- Holds a hydraulic cylinder to the front face of an upright steel plate, and guides two hoses that slide past below it.
- Datum: the cylinder's axis, horizontal.
- Cylinder barrel: 60 mm outside. It passes through a 62 mm wide opening in the plate. The opening is open at the bottom, and the hoses run through it too.
- The plate has M12 threads 47 mm to each side of the axis, at its height.
- Force: the barrel is pressed against the plate with 29 kN, or pulled off it with 22 kN.
- Hoses: 14 mm outside, 14.5 mm to each side, 71.5 mm below the axis. Their end fittings, 22 mm across corners, must pass through first.
- A moving slide comes up from the front between 33.5 and 58.5 mm below the axis. It has a notch 86 mm wide there.
- 30 a year.

Everything lies in one plane, so a single laser-cut 12 mm plate of S355 does both jobs. Its 60.4 mm hole takes the barrel, which is welded in. The plate sits in front of the upright, so the larger force presses it home and the two M12 screws see only the 22 kN pull. Between barrel and screw that bends the plate with 11 kN × 17 mm on a section 68 × 12, about 115 MPa.

Below the screws the plate narrows to 76 mm, which leaves 5 mm each side in the slide's notch. The wide part ends 30 mm below the axis, 3.5 mm above the slide.

The hose holes are 24 mm, so that the fittings pass. Slit bushes then fill them round the hoses.

CAD program (CadQuery, mm):

```python
"""Reach flange, drawn lying flat: the cylinder's axis is Z, Y points up in use, and the face on z = 0 goes against the upright plate."""

import cadquery as cq

WELD_GAP = 0.4  # on the diameter of what is welded into a hole


def both_sides(corners):
    """An outline's half, followed by its mirror image across the Y axis."""
    return [*corners, *((-x, y) for x, y in reversed(corners))]


CLAMP_PITCH = 29
CLAMP_AXIS = 13
REACH_Z = 46
REACH_SCREW_Y = 47
REACH_FLANGE_T = 12
GUIDE_HOLE = 24
APRON_HALF = 38  # the reach cylinder's flange hangs down behind the slide, and guides the clamp's hoses
APRON_TOP = -30
REACH_FLANGE_OUTLINE = both_sides([(APRON_HALF, -94), (APRON_HALF, APRON_TOP), (62, APRON_TOP), (62, 38)])
SLIDE_T = 25
SLIDE_Z = -SLIDE_T / 2
SLIDE_HOSE_Z = SLIDE_Z - CLAMP_AXIS
REACH_RAM_TUBE = 60


def inner_corner(edge):
    """Whether an upright edge stands where the apron meets the flange."""
    c = edge.Center()
    return abs(abs(c.x) - APRON_HALF) < 0.01 and abs(c.y - APRON_TOP) < 0.01


flange = (
    cq.Workplane("XY")
    .polyline(REACH_FLANGE_OUTLINE)
    .close()
    .extrude(REACH_FLANGE_T)
    .edges("|Z and (<X or >X or <Y)")
    .fillet(12)
    .edges("|Z")
    .filter(inner_corner)
    .fillet(6)
)

result = (
    flange.faces(">Z")
    .workplane(origin=(0, 0, 0))
    .tag("top")
    .hole(REACH_RAM_TUBE + WELD_GAP)
    .workplaneFromTagged("top")
    .pushPoints([(s * REACH_SCREW_Y, 0) for s in (-1, 1)])
    .hole(13.5)
    .workplaneFromTagged("top")
    .pushPoints([(s * CLAMP_PITCH / 2, SLIDE_HOSE_Z - REACH_Z) for s in (-1, 1)])
    .hole(GUIDE_HOLE)
)
```
